- Stores the fresh thread of a disposable cleaning pen: at least 4.5 m, 0.2 mm thick.
- Turns on a fixed axle, 2.4 mm at its foot and 10.5 mm high. Heights are from the floor on which the axle stands.
- A cover plate lies at 11.2 mm.
- A rack passes at 9.2 mm and above, no closer than 2.9 mm to the axle's centre.
- Walls stand 4.5 mm from the centre on two sides.
- A sprung pawl on the floor, 1.5 mm high, rests at 3.9 mm radius. It must drag on the reel so that the thread stays taut.
- The user looks at the reel from the side, through a red window, to see whether white thread remains.
- 300,000 a year.

Room under the rack sets the height of the pack, and the side walls its radius. The upper flange ends at 8.7 mm, 0.5 mm below the rack. Only the 4.4 mm core continues, to 11 mm, where the plate keeps the reel on its axle.

Between flanges 0.8 mm thick there is a width of 6.9 mm. Wound from 2.2 to 3.8 mm radius, that is 208 mm³. At 0.04 mm² for each packed thread it holds 5.2 m.

The lower rim has 20 saw teeth, 0.4 mm high and 4.3 mm in radius, on which the pawl drags. The upper flange is 0.3 mm smaller in radius, so the gate's vestige stays clear of the walls.

Black acetal runs well on the axle and makes the window go dark as the white thread runs out. Split slides in the mould form the space for the thread.

The model, in CadQuery:

```python
"""Supply reel."""

from math import cos, radians, sin
import cadquery as cq

PLAY = 0.2
RELIEF = 0.3
UNIT_W = 13.4
FLOOR = 1
WALL = 1.2
FLOOR_Y = UNIT_W / 2 - FLOOR
PLATE_Y = WALL - UNIT_W / 2  # inner face of the cover plate; this and FLOOR_Y are from the pen's axis
ROOM_H = FLOOR_Y - PLATE_Y - PLAY
DETENT_ANGLE = 17
SUPPLY_R = 4.3
CORE_R = 2.2
REEL_BORE = 2.6
DISC_T = 0.8
PACK_Z = PLAY + DISC_T
SUPPLY_W = 6.9
DRAG_TEETH = 20
TOOTH_H = 0.4


def polar(r, angle):
    return r * cos(radians(angle)), r * sin(radians(angle))


core = CORE_R
rim = SUPPLY_R
teeth = DRAG_TEETH
flange = SUPPLY_R - RELIEF
width = SUPPLY_W
height = ROOM_H

ratchet = (
    cq.Workplane("XY")
    .workplane(offset=PLAY)
    .polyline([polar(r, DETENT_ANGLE + 1 + k * 360 / teeth) for k in range(teeth) for r in (rim - TOOTH_H, rim)])
    .close()
    .extrude(DISC_T)
)
disc = cq.Workplane("XY").workplane(offset=PACK_Z + width).circle(flange).extrude(DISC_T)

spool = (
    cq.Workplane("XY")
    .circle(core)
    .extrude(height)
    .union(ratchet)
    .union(disc)
    .faces(">Z")
    .workplane()
    .hole(REEL_BORE)
)

result = spool
```
